The turning piece of a pen's push-button latch; it backs the rod that carries the scribing point. Datum: its front end, point latched out; plus is rearward.

- Rod: 2.4 mm, its rounded end with a 0.6 mm flat at 9.5. It pushes rearward with up to 20 N, and is refitted blind from the front through a 7.7 mm passage.
- Fixed sleeve: front face at 7.65, bore 5.4 mm narrowing 0.6° a side. It has four through slots, 30° wide, and between them four notches 1.35 mm deep with ramps of 0.035 mm a degree.
- The ratchet turns 45° a press, and moves 5 mm back when lugs and slots align.
- Plunger: saw teeth 45° apart, 1.2 mm high, same slope, front end at 17.1, pressed 7 mm forward. Behind them lie a 2.7 mm bore, a side-open throat 1.7 mm wide ending at 20.8, and a 2.7 mm room to 30.6. With the rod out, the ratchet must hang from the plunger.
- Greased.
- 20,000 a year.

Four lugs serve the sleeve's eight stations: all four sit in notches or all four drop into slots. They are 7.1 mm across and 26° wide, 4° less than the slots, and their rear faces slope like the ramps, so they seat flat. About 3.7 mm² bears, or 5.4 MPa at 20 N.

Acetal suits the sliding, and the mould's cavity forms lugs and teeth along the draw, with side slides for the stem. The hub is 5.25 mm with the same 0.6° draft as the sleeve, and ends in eight teeth at 12.5 mm.

The front opens in a funnel 6.6 mm across that finds the rod anywhere in the passage and leads it into a 2.6 mm socket. On the socket's floor, 20 N over the rod's 0.6 mm flat is 71 MPa. I expect slight bedding in, to be tested.

At the rear, a 1.4 mm stem passes the throat and a 2.4 mm knob hangs behind it, with 2.5 mm of play. A chamfered 2.4 mm pilot leads the hub into the plunger's bore.

The part in CadQuery (millimetres):

```python
"""Ratchet."""

import math

import cadquery as cq

LENGTH = 145
EDGE = 0.1
DRAFT = 0.6
RETRACT, OVERTRAVEL = 5, 2
STROKE = RETRACT + OVERTRAVEL
LEAD_IN = 0.3
HEAD_L = 1
SHELL_L = 26
PLUG_AT = LENGTH - HEAD_L
SHELL_AT = PLUG_AT - SHELL_L
SEAT_D = 7.5
LIP_L = 2.5
LIP_AT = SHELL_AT - STROKE - LIP_L
TEETH = 8
LUGS = 4
STEP = 360 / TEETH
LEAD = 0.035  # mm a degree
RAMP_H, TOOTH_H, FLANK_ANGLE = 1.35, 1.2, 36
LUG_ANGLE = 26
LATCH_ANGLE = 12
FIRST_TURN = 21
SLEEVE_L = 19.5
RATCHET_D, RATCHET_L, LUG_D, LUG_L = 5.25, 12.5, 7.1, 9
SOCKET_D, SOCKET_L, FUNNEL_D, FUNNEL_L = 2.6, 9.5, 6.6, 2  # the funnel catches the rod anywhere in the passage
SLEEVE_AT = LIP_AT - SLEEVE_L
RATCHET_AT = SLEEVE_AT + RAMP_H - LUG_L
PLUNGER_AT = RATCHET_AT + RATCHET_L - 2 * TOOTH_H + (FLANK_ANGLE + FIRST_TURN) * LEAD + RETRACT
THROAT_TO = 3.7
STEM_D, STEM_FROM, KNOB_D, KNOB_L, KNOB_PLAY = 1.4, RATCHET_L + 0.5, 2.4, 1.2, OVERTRAVEL + 0.5
KNOB_Z = PLUNGER_AT + THROAT_TO + KNOB_PLAY - RATCHET_AT


def drafted(diameter, length):
    """A moulded round that narrows upward."""
    return cq.Workplane("XY").circle(diameter / 2).extrude(length, taper=DRAFT)


def sector(diameter, angle):
    """The outline of one lug."""
    r = diameter / 2
    x, y = r * math.cos(math.radians(angle / 2)), r * math.sin(math.radians(angle / 2))
    return (
        cq.Workplane("XY")
        .moveTo(x / 2, -y / 2)
        .lineTo(x, -y)
        .threePointArc((r, 0), (x, y))
        .lineTo(x / 2, y / 2)
        .close()
    )


def ramp(stations, base):
    """What lies between z = base and a cam face that winds through stations of (angle, z)."""
    near, far = 1, 1 + SEAT_D / 2
    sections = []
    for angle, z in stations:
        corners = [cq.Vector(near, 0, base), cq.Vector(far, 0, base), cq.Vector(far, 0, z), cq.Vector(near, 0, z)]
        section = cq.Wire.makePolygon(corners, close=True)
        sections.append(section.rotate(cq.Vector(0, 0, 0), cq.Vector(0, 0, 1), angle))
    return cq.Workplane(obj=cq.Solid.makeLoft(sections, True))


def tooth_gap(root):
    """The gap between two saw teeth, open toward +Z; the long flank drives."""
    share = (TOOTH_H + EDGE / 2) / (FLANK_ANGLE * LEAD)
    top = root + share * FLANK_ANGLE * LEAD
    return ramp([(share * (FLANK_ANGLE - STEP), top), (0, root), (share * FLANK_ANGLE, top)], top + 1)


gap = tooth_gap(RATCHET_L - TOOTH_H)
slope = ramp([(turn, LUG_L + (turn - LATCH_ANGLE) * LEAD) for turn in (-STEP / 2, STEP / 2)], RATCHET_L)
lug = sector(LUG_D, LUG_ANGLE).extrude(LUG_L + 1, taper=DRAFT).cut(slope)

ratchet = cq.Workplane("XY").circle(LUG_D / 2).extrude(FUNNEL_L).union(drafted(RATCHET_D, RATCHET_L))
for i in range(LUGS):
    ratchet = ratchet.union(lug.rotate((0, 0, 0), (0, 0, 1), i * 360 / LUGS))
for i in range(TEETH):
    ratchet = ratchet.cut(gap.rotate((0, 0, 0), (0, 0, 1), i * STEP))

# leads the hub into the plunger's bore
hub = cq.Workplane("XY").circle(KNOB_D / 2).extrude(STEM_FROM + LEAD_IN).faces(">Z").chamfer(LEAD_IN)
stem = cq.Workplane("XY").circle(STEM_D / 2).extrude(KNOB_Z)
knob = (
    cq.Workplane("XY", origin=(0, 0, KNOB_Z))
    .circle(KNOB_D / 2)
    .extrude(KNOB_L)
    .faces(">Z")
    .chamfer(LEAD_IN)
)

ratchet = (
    ratchet.union(hub)
    .union(stem)
    .union(knob)
    # socket for the rod
    .faces("<Z")
    .workplane(origin=(0, 0, 0))
    .cskHole(SOCKET_D, FUNNEL_D, 90, depth=SOCKET_L)
)

result = ratchet
```
